Command water at up to 10 bar presses on this rubber part, which drives a valve's stem through 39 mm; a 0.6 mm fabric ply on its dry underside carries the pressure and is bonded to it. Taking the middle of the clamped rim as datum, two flanges, the lower one rounded off to a 112 mm bore, hold it outside 118 mm diameter with a 2.0 mm gap, pierced by twelve 11 mm sleeves on a 144 mm circle, and the upper flange has a groove 2.5 mm wide and 5.2 mm deep at 62.5 mm radius. At the centre two 92 mm discs grip it, 21 mm above the datum at rest and 18 mm below at full stroke, with an inner groove 4.0 mm high from their hubs, which meet inside 23.5 mm radius, out to 28 mm radius, then a 2.0 mm gap out to 34 mm radius, which widens evenly from there to 2.4 mm at the rounded rim; 5,000 a year, in water up to 65 °C.

Only 10 mm lies between discs and flange, so a flat sheet would have to more than double its length to follow the stroke. The diaphragm is a top hat instead, 21 mm high. Its free wall is about 27 mm long against a straight distance of 21 mm at full stroke, so it still hangs in a roll there and doesn't pull taut.

Natural rubber stands the flexing. It is compression moulded onto the fabric, 2.4 mm thick with the ply, and the 2.0 mm gaps squeeze it by 17% at rim and centre.

A bead 3 mm wide fills the 2.5 mm groove sideways and seals the command chamber. An inner bead 4.8 mm high is squeezed in the discs' groove and can't slip out. The holes are 11.2 mm, so the sleeves locate the rim.

The model, in CadQuery:

```python
"""Diaphragm. A top hat that still hangs in a roll at full stroke; one bead seals in the cover, one keys it between the discs."""

import math

import cadquery as cq

RIM_R = 79
RIM_T = 2
BOLTS = 12
BOLT_R = 72
LIMITER_D = 11
ROLL_EDGE = 3
DIAPHRAGM_T = 2.4
FABRIC_T = 0.6
BEAD_R = 62.5
BEAD_W = 3
BEAD_H = 3.6
DISC_D = 92
DISC_LIFT = 21
RECESS_R = 28
DISH = [(RECESS_R - BEAD_W / 2, DISC_LIFT), (DISC_D / 2 + 2, DISC_LIFT), (DISC_D / 2 + 2.5, 0), (RIM_R, 0)]
DISH_BEND, FABRIC_R, RIM_HOLE = ROLL_EDGE + DIAPHRAGM_T / 2, RECESS_R - BEAD_W + 0.7, LIMITER_D + 0.2


def outline(*corners):
    """A face through corners (u, v); a third number rounds that corner."""
    points = [c[:2] for c in corners]
    face = cq.Sketch().polygon(points + points[:1])
    for u, v, radius in (c for c in corners if len(c) == 3):
        face = face.reset().vertices(cq.selectors.NearestToPointSelector((u, v, 0))).fillet(radius)
    return face.reset()


def dished(inner, low, high):
    """A layer from low to high about the diaphragm's middle line, from that radius out, with a hole for each bolt's sleeve."""
    (r1, z1), (r2, z2) = DISH[1:3]
    # how far a corner moves out for each mm the layer's side lies above the middle line
    shift = (math.hypot(r2 - r1, z1 - z2) - (r2 - r1)) / (z1 - z2)

    def side(s):
        return [
            (inner, DISC_LIFT + s),
            (r1 + shift * s, z1 + s, DISH_BEND + s),
            (r2 + shift * s, z2 + s, DISH_BEND - s),
            (RIM_R, s),
        ]

    layer = (
        cq.Workplane("XZ")
        .placeSketch(outline(*side(low), *reversed(side(high))))
        .revolve(360, (0, 0, 0), (0, 1, 0))
    )
    holes = (
        cq.Workplane("XY")
        .polarArray(BOLT_R, 0, 360, BOLTS)
        .circle(RIM_HOLE / 2)
        .extrude(DIAPHRAGM_T, both=True)
    )
    return layer.cut(holes)


def make_diaphragm_fabric():
    """The ply on the diaphragm's dry underside, which carries the pressure. It runs through both clamps and into the inner bead"""
    return dished(FABRIC_R, -DIAPHRAGM_T / 2, FABRIC_T - DIAPHRAGM_T / 2)


inner, outer, top = BEAD_R - BEAD_W / 2, BEAD_R + BEAD_W / 2, RIM_T / 2 + BEAD_H
beads = (
    cq.Workplane("XZ")
    .placeSketch(
        outline((inner, 0), (outer, 0), (outer, top, 1.4), (inner, top, 1.4)),
        cq.Sketch().push([DISH[0]]).rect(BEAD_W, 2 * DIAPHRAGM_T).reset().vertices().fillet(0.8).reset(),
    )
    .revolve(360, (0, 0, 0), (0, 1, 0))
)

diaphragm = (
    dished(DISH[0][0], -DIAPHRAGM_T / 2, DIAPHRAGM_T / 2)
    .union(beads)
    .cut(make_diaphragm_fabric())
)

result = diaphragm
```
